Please design the mount that carries the gear motor of a prosthetic wrist. Everything is measured from the wrist's axis, looking along it.

The motor is 16 mm across and its axis lies 17 mm below. Its face has a boss 7 mm across and 1 mm high, and two M2 threads, 4 mm deep, 6 mm to the left and right of its centre. Two round spacers, 5 mm across, stand at 13.5 mm to each side and 11.5 mm below; M2.5 screws pass through them into the wrist housing. The spacers are 12.5 mm long and also stop the wrist: at each end of its turn a pin that turns with the shaft below meets one of them, 5.2 mm in front of the mount and 17.3 mm from the wrist's axis, with up to 1.6 N m.

The motor's pinion already runs in a bush in that housing, so the bush decides where the motor sits. The pinion's teeth, 8.5 mm across at the pitch circle, lie 4.5 mm from the middle of the bush and 12 mm from the motor's face. A hollow shaft, 17 mm across, turns on the wrist's axis and ends level with the mount's front face, and a cable leaves it there.

The motor's brake can hold 0.8 N m. The space is dry and closed. We build 50 a year.

The load is small. 0.8 N m is a couple on two screws 27 mm apart, or 30 N a screw. With that torque the pinion's teeth push with 200 N; the bush takes 12/16.5 of it, and the other 55 N add 27 N a screw. At the wrist's stop, 1.6 N m at 17.3 mm is 92 N on one spacer, of which 7.3/12.5, or 54 N, reaches the plate. All together that is at most 111 N at one screw. An M2.5 screw tightened to 0.5 N m clamps with about 1 kN and, at a friction of 0.15, holds the plate against 150 N, so tighten them to that. A flat plate is enough, so it is laser-cut from 2 mm aluminium sheet and needs no second operation but tumbling.

The outline is two tapered arms, from a 7.2 mm radius round the motor's axis to 4 mm round each spacer. Between the arms the upper edge stays about 9.6 mm from the wrist's axis, which clears the turning shaft by 1.1 mm and leaves the cable's way open.

The plate must not fight the pinion's bush. Its spacer holes are 2.7 mm for M2.5 screws, so it can shift by 0.1 mm each way and is tightened where the bush has put it. The motor's boss has a 7.1 mm hole, and its screws have 2.2 mm holes. An M2 x 5 screw then reaches 3 mm into the motor's 4 mm threads.

The model, in CadQuery:

```python
"""Wrist motor plate."""

import math
import cadquery as cq


def toward(radius, angle):
    return radius * math.cos(math.radians(angle)), radius * math.sin(math.radians(angle))


CLEAR = {1.6: 1.8, 2: 2.2, 2.2: 2.5, 2.5: 2.7, 3: 3.4, 4: 4.5}  # clearance holes
WRIST_MOTOR = (16, 25, 21, 14, 3, 7, 1, 2, [(-6, 0), (6, 0)])
WRIST_MODULE = 0.5
GEAR_TEETH = 51
PINION_TEETH = 17
PINION_Z = -WRIST_MODULE * (GEAR_TEETH + PINION_TEETH) / 2
MOUNT_T = 2
SPACERS = [(-13.5, -11.5), (13.5, -11.5)]


def bar(a, ra, b, rb, thickness):
    """Two discs and the straight flanks between them."""
    a, b = cq.Vector(*a), cq.Vector(*b)
    angle = math.degrees(math.atan2(b.y - a.y, b.x - a.x))
    flank = math.degrees(math.acos((ra - rb) / (b - a).Length))
    on_a = [a + cq.Vector(*toward(ra, angle + k)) for k in (flank, 180, -flank)]
    on_b = [b + cq.Vector(*toward(rb, angle + k)) for k in (-flank, 0, flank)]
    return (
        cq.Workplane("XY")
        .moveTo(on_a[0].x, on_a[0].y)
        .threePointArc((on_a[1].x, on_a[1].y), (on_a[2].x, on_a[2].y))
        .lineTo(on_b[0].x, on_b[0].y)
        .threePointArc((on_b[1].x, on_b[1].y), (on_b[2].x, on_b[2].y))
        .close()
        .extrude(thickness)
    )


plate = cq.Workplane("XY")
for y, z in SPACERS:
    plate = plate.union(bar((y, z), 4, (0, PINION_Z), 7.2, MOUNT_T))

holes = (
    cq.Workplane("XY")
    .pushPoints(SPACERS)
    .circle(CLEAR[2.5] / 2)
    .extrude(MOUNT_T)
)
motor_holes = (
    cq.Workplane("XY", origin=(0, PINION_Z, 0))
    .circle(WRIST_MOTOR[5] / 2 + 0.05)
    .pushPoints(WRIST_MOTOR[8])
    .circle(CLEAR[2] / 2)
    .extrude(MOUNT_T)
)

result = plate.cut(holes).cut(motor_holes)
```
